A washer's tub sits between the legs of its cart, on a cross member at each end. Design the cross member; one design serves both ends. Datum: middle of its top face, x towards the legs, z up.

- The tub's floor rests at z = 0.
- The two legs, 22.2 mm wide, have their faces at x = 25, centred on y = ±187. Each takes one M6 bolt at z = -11.
- A bearer under the tub, 19 mm high, has its face at x = -25. It takes four M6 bolts at y = ±50 and ±140, z = -11.
- Worst load: 440 N from the filled tub, spread along the length.
- At one end of the cart the stowed mains cord hangs on the leg side from cable ties, two near y = 35 and two near y = 117.
- Keep within y = ±200.
- Splashes of mildly alkaline cleaner.
- Make 8,000 a year.

The member bridges 374 mm between the leg bolts, so it is an inverted channel, 50 mm wide, in 1.52 mm DC01. The width fills the space between legs and bearer, and each web lies flat against what it bolts to.

The webs differ. The one at the bearer is 19 mm deep, to match it. The one at the legs is 30 mm deep, which leaves room below the bolts for two 28 x 4 mm slots for the cord's ties, with 5 mm of steel under them.

A slot near mid-span is the weakest place. There 440 N x 374 mm / 8 = 21 N m, over about 360 mm³, gives 57 MPa.

The tub loads one side and the legs hold the other, which tries to fold the channel. Tapered gussets therefore close both ends. They stop 0.4 mm from the deep web and bear on it under load, so they need no weld.

At 8,000 a year the piece is blanked from coil, then bent and powder coated.

CAD program (OpenSCAD, mm):

```openscad
// Tank mount. Top on z = 0; the deep web, at +x, bolts to the legs and the shallow one to the bearer.

$fn = 96;

GA16 = 1.52;
M6_HOLE = 6.6;
TUBE = 22.225;
LEG_Y = 187;
OUTER_Y = LEG_Y + TUBE / 2;
MOUNT_W = 50;
MOUNT_H = 30;
MOUNT_BOLT = 11;
SEAM = 0.4;
TIE_Y = [35, 117];  // slots for the cord's ties
TIE_SLOT = [28, 4];
TIE_DROP = 23;
BEARER_H = 19;
BEARER_BOLT_Y = [-140, -50, 50, 140];
SIDES = [-1, 1];

x = (MOUNT_W - GA16) / 2;
flat = MOUNT_W / 2 - 2.5 * GA16;
eps = 1;

function arc(centre, r, from, to, steps = $fn / 4) =
    [for (i = [0:steps])
        let (a = from + (to - from) * i / steps)
        centre + r * [cos(a), sin(a)]];

// A U of folded sheet, hanging from y = 0; the inside radius is one thickness.
module trough(width, left, right, t, length) {
    bend = [width / 2 - 2 * t, -2 * t];
    other = [-bend[0], bend[1]];
    linear_extrude(length, center = true)
        polygon(concat(
            [[-width / 2, -left]],
            arc(other, 2 * t, 180, 90),
            arc(bend, 2 * t, 90, 0),
            [[width / 2, -right], [width / 2 - t, -right]],
            arc(bend, t, 0, 90),
            arc(other, t, 90, 180),
            [[-width / 2 + t, -left]]
        ));
}

// End walls, tapered to gussets
module gussets() {
    difference() {
        union() {
            rotate([90, 0, 90])
                trough(2 * OUTER_Y, MOUNT_H, MOUNT_H, GA16, 2 * flat);
            for (s = [0, 1])
                mirror([0, s, 0])
                    translate([flat - 1.5 * GA16 + SEAM, OUTER_Y - GA16, -MOUNT_H])
                        cube([3 * GA16 - 2 * SEAM, GA16, MOUNT_H - 3 * GA16]);
        }
        rotate([90, 0, 0])
            linear_extrude(2 * OUTER_Y + 2 * eps, center = true)
                polygon([
                    [-flat - eps, 2 - BEARER_H],
                    [-flat, 2 - BEARER_H],
                    [flat, -MOUNT_H],
                    [flat, -MOUNT_H - eps],
                    [-flat - eps, -MOUNT_H - eps]
                ]);
    }
}

module bolt_hole() {
    rotate([0, 90, 0])
        cylinder(d = M6_HOLE, h = 2 * GA16, center = true);
}

module tie_slot() {
    hull()
        for (s = SIDES)
            translate([0, s * (TIE_SLOT[0] - TIE_SLOT[1]) / 2, 0])
                rotate([0, 90, 0])
                    cylinder(d = TIE_SLOT[1], h = MOUNT_W);
}

difference() {
    union() {
        gussets();
        // closed corners: under load the gussets bear on the deep web
        translate([MOUNT_W / 2 - GA16, -OUTER_Y, -MOUNT_H])
            cube([GA16, 2 * OUTER_Y, MOUNT_H - 3 * GA16]);
        rotate([90, 0, 0])
            trough(MOUNT_W, BEARER_H, MOUNT_H, GA16, 2 * OUTER_Y - 5 * GA16);
    }
    for (s = SIDES)
        translate([x, s * LEG_Y, -MOUNT_BOLT]) bolt_hole();
    for (y = BEARER_BOLT_Y)
        translate([-x, y, -MOUNT_BOLT]) bolt_hole();
    for (y = TIE_Y)
        translate([0, y, -TIE_DROP]) tie_slot();
}
```
